Rear lid for a printed electronics box, two a year. The electronics have no fan, so warm air must get out, and the screws' heads shouldn't stand proud.

Datum: the middle of the box's open rim; seen from the rig's front, x runs to the left and y up. The rim is 86 × 148 mm with R4 corners and 3 mm walls. On the left it is cut back: at y 17 the edge steps in to x 25, then leans out again to x 43 at y 69; the wall there is 2 mm. Bosses for 2.9 mm tapping screws (heads 5.5 mm wide, 2.4 mm high) stand at (±36.5, −32) and (0, ±67.5).

Three slots, 6.4 mm wide, run from the rim down the left wall at y −56, −18 and 2. Each ends 5 mm down at a cable bush, and should be closed above it. The wall is 2 mm thick at the bush and 3 mm at the rim.

Behind the rim, 25 mm are free.

The lid follows an odd outline and carries small tongues, so it is printed from PA12 powder like any short-run cover; two a year rule out a mould.

It is 5 mm thick, hollowed from inside to a 2.5 mm skin. Full thickness remains at the edge and in pads over the four bosses, where 2.5 mm counterbores sink the screws' 2.4 mm heads.

A lip, 1.5 mm high, fits inside the walls with 0.4 mm of play and locates the lid before any screw goes in. It is cut away round the bosses.

Three tongues, 5.6 mm wide, 2 mm thick and 5 mm long, slide into the wall's slots and close them down to the bushes.

For cooling there are two groups of four slots, 44 × 2.5 mm, 35 mm above and below the middle. Cool air enters low and warm air leaves high. Together they open about 870 mm².

The model, in build123d:

```python
"""Box lid."""

import math
from build123d import *

CLEAR = {3: 3.4, 4: 4.5, 5: 5.5}
LEAD_IN = 0.5  # the outer edge's rounding is this much smaller than the corners' radius
PLATE_H = 152
BOX_W, BOX_D, BOX_R, LID_T = 86, 63, 4, 5
BOX_H, BOX_WALL = 148, 3
BOX_Z = PLATE_H - BOX_H / 2
OVERHANG_T, OVERHANG_LEAN = 5, 19  # the top overhangs on the left, where the wall leans in under it
OVERHANG_WALL, SHELF_AT = 2, BOX_H / 2 + 6  # a shelf at 45 degrees leads back to the full width
BOX_SCREWS = (73, BOX_H - 12)
LUG_W = 7
LID_SINK = 2.5
LID_LIP, FIT = 1.5, 0.4
LID_SCREW_DROP = 32
LID_SCREWS = [(s * BOX_SCREWS[0] / 2, -LID_SCREW_DROP) for s in (1, -1)] + [(0, s * (BOX_H / 2 - BOX_WALL - LUG_W / 2)) for s in (1, -1)]
VENT_L, VENT_W = 44, 2.5
VENT_PITCH, VENT_COUNT, VENT_ROWS = 6, 4, 70
GRIP_HOLE = 12
GRIP_CORD = 6
ENTRIES = {"Phase": 22, "Reader": 60, "Encoder": 80}  # heights at which the leads enter
ENTRY_BEHIND = 52  # from the box's front edge to the middle of each bush
ENTRY_SLOT = GRIP_CORD + FIT  # from each bush's seat to the rim: a lead is laid in with its plug on
GLAND_PANEL = 2
UP = (Align.CENTER, Align.CENTER, Align.MIN)
DOWN = (Align.CENTER, Align.CENTER, Align.MAX)


def under_overhang(grown=0):
    """The room left free under the top's left edge."""
    lean, shelf = math.radians(OVERHANG_LEAN), SHELF_AT - grown * math.sqrt(2)
    wall = [(BOX_W / 2 - grown / math.cos(lean) - (BOX_H / 2 - OVERHANG_T - y) * math.tan(lean), y) for y in (BOX_H / 2, -BOX_H / 2)]
    with BuildPart(mode=Mode.PRIVATE) as room:
        with BuildSketch():
            Polygon(*wall, (BOX_W, -BOX_H / 2), (BOX_W, BOX_H / 2), align=None)
        extrude(amount=BOX_H)
        with BuildSketch(Plane.YZ):
            Polygon((shelf, 0), (shelf, BOX_H), (shelf - BOX_H, BOX_H), align=None)
        extrude(amount=BOX_W, mode=Mode.INTERSECT)
    return room.part


def box_inside(inset, deep):
    """The box's hollow up to that depth, set in from its walls."""
    with BuildPart(mode=Mode.PRIVATE) as hollow:
        with BuildSketch():
            RectangleRounded(BOX_W - 2 * (BOX_WALL + inset), BOX_H - 2 * (BOX_WALL + inset), BOX_R - BOX_WALL)
        extrude(amount=deep)
        add(under_overhang(OVERHANG_WALL + inset), mode=Mode.SUBTRACT)
    return hollow.part


to_lid = Pos(0, 0, -BOX_D)
lip, pocket = ((to_lid * box_inside(inset, BOX_D + z)).faces().sort_by(Axis.Z)[-1] for inset, z in ((FIT, 0), (FIT + LID_LIP, LID_T / 2)))
with BuildPart() as lid:
    with BuildSketch():
        RectangleRounded(BOX_W, BOX_H, BOX_R)
    extrude(amount=LID_T)
    fillet(lid.edges().group_by(Axis.Z)[-1], BOX_R - LEAD_IN)
    add(to_lid * under_overhang(), mode=Mode.SUBTRACT)
    extrude(lip, -LID_LIP)  # the lip that locates it
    extrude(pocket, -LID_LIP - LID_T / 2, mode=Mode.SUBTRACT)
    with Locations(*LID_SCREWS):  # pads on the box's bosses
        Box(LUG_W, LUG_W, LID_T / 2, align=UP)
        Box(LUG_W + 1, LUG_W + 1, LID_LIP, align=DOWN, mode=Mode.SUBTRACT)
    with Locations(*[(BOX_W / 2, z - BOX_Z) for z in ENTRIES.values()]):  # tongues that close the leads' slots
        Box(GLAND_PANEL, ENTRY_SLOT - 2 * FIT, BOX_D - ENTRY_BEHIND - GRIP_HOLE / 2, align=(Align.MAX, Align.CENTER, Align.MAX))
    with Locations(*[(x, y, LID_T) for x, y in LID_SCREWS]):
        CounterBoreHole(CLEAR[3] / 2, 3, LID_SINK)
    with BuildSketch():
        with GridLocations(0, VENT_ROWS, 1, 2):
            with GridLocations(0, VENT_PITCH, 1, VENT_COUNT):
                SlotOverall(VENT_L, VENT_W)
    extrude(amount=LID_T, mode=Mode.SUBTRACT)

result = lid.part
```
